A small turbojet with a smooth round case hangs between two wooden rails in a drone. This part is the lower half of its mount. The datum is the engine's axis; sizes in mm.

- Case: 100 in diameter, 1.3 kg, thrust 140 N along the axis. It gets hot, and has no lugs.
- Rails: tops 3 below the axis, each 22 wide, centred 67 either side. They have M4 threads 24 ahead of and 24 behind the mount's middle, and 9.5 mm holes 8 ahead and 8 behind.
- An upper clamp half, a 2 mm strip 30 wide, lies over this part. It has four 4.5 mm holes, 8 ahead and 8 behind the middle, in line with the rails' centres. Its feet start 1 above the axis.
- The engine is clamped on the bench, then lowered in with this part on it.
- Landing: 6 g.
- 30 a year.

With no lugs on the case, friction has to hold 140 N of thrust. If each of four clamp screws pulls 200 N, each half presses on the case with 800 N. At a friction of 0.15 the two halves hold 2 × 800 × 0.15 = 240 N.

Stainless 304 stands the heat. A 2 mm strip, 30 mm wide, is cut flat, rolled to the case and bent out into two feet. The feet stop 1 mm below the axis, so 2 mm stays open to the upper half and the screws squeeze the engine, not each other.

In ordinary soft 304 the strip is too weak for that pull. The two screws on each side sit 16 mm out from the strip and bend it with 2 × 200 × 16 = 6,400 N mm. Its section modulus is 30 × 2² / 6 = 20 mm³, so it sees 320 MPa, and soft 304 yields at 205 MPa. That is reached at 128 N a screw, where friction holds only 154 N. So this half is made of quarter-hard 304, which yields at 515 MPa. It is cut with the strip's length along the grain, so that the feet bend across the grain and don't crack. The upper half's strip sees the same 320 MPa, so it must have the same steel and grain before the mount is made, and its designer is asked for them. Tighten the clamp screws to 0.16 N m, which gives about 200 N, and no further.

Each foot widens to 62 mm along the rail. That puts the rail screws, 48 mm apart, outside the clamp screws, 16 mm apart, so the clamped engine can be bolted down from above. The clamp holes are tapped M4 in this part, and nuts beneath lock the screws. The feet lie almost level with the axis, so thrust barely tips the mount.

The part in CadQuery (millimetres):

```python
"""Engine seat, drawn upside down about the engine's axis: its arch and feet are above the axis here, and below it in the drone."""

import math
import cadquery as cq

sin = lambda degrees: math.sin(math.radians(degrees))
cos = lambda degrees: math.cos(math.radians(degrees))
ENGINE_D = 100
BAND_W = 30
BAND_T = 2  # quarter-hard stainless 304, with its grain along the strip
BAND_BEND = 2
BAND_GAP = 1
BAND_LEAN = 8.5
BAND_FOOT, FOOT_W, BAND_SCREWS, RAIL_SCREWS = 76, 62, 16, 48
RAIL_Y = 67


def arch_side(d, t, gap, bend, lean):
    """An arch's short straight, and where its flat foot begins."""
    middle, knee = (d + t) / 2, bend + t / 2
    straight = (middle * sin(lean) - knee * (1 - sin(lean)) - gap - t / 2) / cos(lean)
    return straight, (middle + knee) * cos(lean) + straight * sin(lean)


def arch_face(r, knee, foot, level, lean, edge):
    """The right half of one face of the sheet: its foot's edge, the bend's start, middle and end, and the arc's start."""
    half = 225 + lean / 2
    return [
        (edge, level - knee),
        (foot, level - knee),
        (foot + knee * cos(half), level + knee * sin(half)),
        (foot - knee * cos(lean), level - knee * sin(lean)),
        (r * cos(lean), r * sin(lean)),
    ]


def arch_section(d, t, gap, bend, lean, edge):
    _, foot = arch_side(d, t, gap, bend, lean)
    level = gap + t + bend  # the bends' centres
    bore, back = d / 2, d / 2 + t
    outer = arch_face(back, bend, foot, level, lean, edge)
    inner = arch_face(bore, bend + t, foot, level, lean, edge)
    outer_left, inner_left = ([(-y, z) for y, z in side] for side in (outer, inner))
    return (
        cq.Workplane("YZ")
        .moveTo(*outer[0])
        .lineTo(*outer[1])
        .threePointArc(outer[2], outer[3])
        .lineTo(*outer[4])
        .threePointArc((0, back), outer_left[4])
        .lineTo(*outer_left[3])
        .threePointArc(outer_left[2], outer_left[1])
        .lineTo(*outer_left[0])
        .lineTo(*inner_left[0])
        .lineTo(*inner_left[1])
        .threePointArc(inner_left[2], inner_left[3])
        .lineTo(*inner_left[4])
        .threePointArc((0, bore), inner[4])
        .lineTo(*inner[3])
        .threePointArc(inner[2], inner[1])
        .lineTo(*inner[0])
        .close()
    )


arch = arch_section(ENGINE_D, BAND_T, BAND_GAP, BAND_BEND, BAND_LEAN, BAND_FOOT).extrude(BAND_W / 2, both=True)
feet = (
    cq.Workplane("XY", origin=(0, 0, BAND_GAP))
    .rarray(1, 2 * RAIL_Y, 1, 2)
    .rect(FOOT_W, 2 * (BAND_FOOT - RAIL_Y))
    .extrude(BAND_T)
    .edges("|Z")
    .fillet(3)
)
band_holes = cq.Workplane("XY").rarray(BAND_SCREWS, 2 * RAIL_Y, 2, 2).circle(4 / 2).extrude(5)
seat_holes = cq.Workplane("XY").rarray(RAIL_SCREWS, 2 * RAIL_Y, 2, 2).circle(4.5 / 2).extrude(5)

result = arch.union(feet).cut(band_holes).cut(seat_holes)
```
